Inside a spring motor, two shafts and a post run fore and aft and need a support at their front ends. Datum is the crankshaft, which crosses in front, 1.8 mm thick.

Behind it, centred sideways, come a 1 mm pivot at 0 up and a 2 mm pivot at 10 up. The spring post's 1.8 mm tenon is at 19.1 up, 7 mm left, and gets riveted. All shoulders stop against a face 1.75 mm aft. Gear teeth behind the plate reach to 2.1 mm aft, and to 1.95 mm when end play lets their shaft forward.

The side plates are 0.5 mm thick, their inner faces 9.7 mm either side. Each has slots 0.6 x 3.1 mm, centred 1.5 mm aft, at -9.1 and 9.5 up. The crankshaft carries a 2.6 mm collar from 4.2 to 4.8 mm left, a 5.8 mm pinion from 4.8 to 7.4 mm left, then a 12.6 mm wheel.

Expect about 10 N on the upper pivot and 8 N on the post if the key is forced. 30,000 a year, indoors, oiled.

The tight direction is fore and aft: between the crankshaft's surface at 0.9 mm and the gear teeth at 1.95 mm, with their shaft forward, there is 1.05 mm. A flat plate of 0.5 mm galvanised steel, from 1.25 to 1.75 mm aft, leaves 0.35 mm in front and 0.2 mm behind. It is pierced and blanked.

The wheel and pinion on the crankshaft cut through the plate's plane, so between the two pairs of tangs it narrows to a waist 5.2 mm wide. That still surrounds the lower pivot. Above and below, it widens to the full 19.4 mm between the side plates.

Four tangs, 3 mm wide, go through the side plates and fold over. An ear rises on the left only, for the post. Pivot holes are 1.1 and 2.1 mm, 0.1 mm over their shafts; the post's is 1.85 mm, close enough to rivet without shifting. All three are pierced, so the 10 mm gear centre comes from the tool.

The part in CadQuery (millimetres):

```python
"""Bridge plate: front bearings of the arbor (upper) and the second shaft (lower), and front seat of the spring post. Its waist clears the wheels of the crankshaft.

X left, Y up, with the crankshaft at Y = 72; Z forward from the rear face, which is 1.75 mm aft of the crankshaft's axis. Drawn with its tangs folded.
"""

import cadquery as cq

PLATE = 0.5
PLAY = 0.1
TAB_WIDTH, TAB_TIP, TAB_BEND, TAB_ROOT = 3, 1.3, 0.1, 0.5
LEG_X = 12.8
CARRIER_GAP = 5.2
CRANK_Z = 72
FRAME_X = LEG_X - CARRIER_GAP / 2 - PLATE  # inner faces of the side plates
BRIDGE_TANGS = (62.9, 81.5)
PIVOT_D = 1
PIVOT_HOLE = PIVOT_D + PLAY
MODULE = 0.4
PINION_TEETH = 10
MAIN_TEETH = 40
ARBOR_Z = CRANK_Z + MODULE * (MAIN_TEETH + PINION_TEETH) / 2
ARBOR_CORE = 5.2
ARBOR_FRONT = 2
SPRING_THICK = 0.2
SPRING_PITCH = 0.47
SPRING_TURNS = 12
SPRING_INNER = ARBOR_CORE / 2 + 0.15
SPRING_OUTER = SPRING_INNER + SPRING_TURNS * SPRING_PITCH
POST_TENON = 1.8
POST_X = 7
LOOP_LIFT = 0.6
LAP_GRIP = 0.42
POST_Z = ARBOR_Z + SPRING_OUTER + LOOP_LIFT + (LAP_GRIP - SPRING_THICK) / 2


def tongue(reach, thick, fold, width=TAB_WIDTH, bend=TAB_BEND, tip=TAB_TIP):
    """A tab that leaves a sheet along X, folded up with its inner face at reach."""
    return (
        cq.Workplane("XZ")
        .moveTo(-TAB_ROOT, 0)
        .lineTo(reach - bend, 0)
        .tangentArcPoint((reach + thick, thick + bend), relative=False)
        .lineTo(reach + thick, thick + fold)
        .lineTo(reach, thick + fold)
        .lineTo(reach, thick + bend)
        .tangentArcPoint((reach - bend, thick), relative=False)
        .lineTo(-TAB_ROOT, thick)
        .close()
        .extrude(width / 2, both=True)
        .edges("|X and >Z")
        .fillet(tip)
    )


TANG_FOLD = 2

# For the arbor, the second shaft and the spring post.
BEARING_HOLES = [(0, ARBOR_Z, ARBOR_FRONT + PLAY), (0, CRANK_Z, PIVOT_HOLE), (POST_X, POST_Z, POST_TENON + 0.05)]

POST_EAR, TANG_SHOULDER = [(FRAME_X, POST_Z + 2.4, 1), (POST_X - 2.5, POST_Z + 2.4, 2), (2, ARBOR_Z + 4.5, 1.5)], 2.3
BRIDGE_SIDE = [(FRAME_X, BRIDGE_TANGS[0] - TANG_SHOULDER, 0.5), (FRAME_X, BRIDGE_TANGS[0] + TANG_SHOULDER, 0.5), (2.6, BRIDGE_TANGS[0] + TANG_SHOULDER, 1),
               (2.6, BRIDGE_TANGS[1] - TANG_SHOULDER, 2), (FRAME_X, BRIDGE_TANGS[1] - TANG_SHOULDER, 0.5)]
BRIDGE_OUTLINE = [*BRIDGE_SIDE, *POST_EAR, (-FRAME_X, BRIDGE_TANGS[1] + TANG_SHOULDER, 0.5), *((-x, y, r) for x, y, r in BRIDGE_SIDE[::-1])]

plate = cq.Workplane("XY").polyline([(x, y) for x, y, _ in BRIDGE_OUTLINE]).close()
for x, y, diameter in BEARING_HOLES:
    plate = plate.moveTo(x, y).circle(diameter / 2)
plate = plate.extrude(PLATE)
for x, y, radius in BRIDGE_OUTLINE:
    plate = plate.edges(cq.selectors.NearestToPointSelector((x, y, PLATE / 2))).fillet(radius)

tang = tongue(PLATE, PLATE, TANG_FOLD)
for y in BRIDGE_TANGS:
    for side in (1, -1):
        plate = plate.union(tang.rotate((0, 0, 0), (0, 0, 1), 90 - side * 90).translate((side * FRAME_X, y, 0)))

result = plate
```
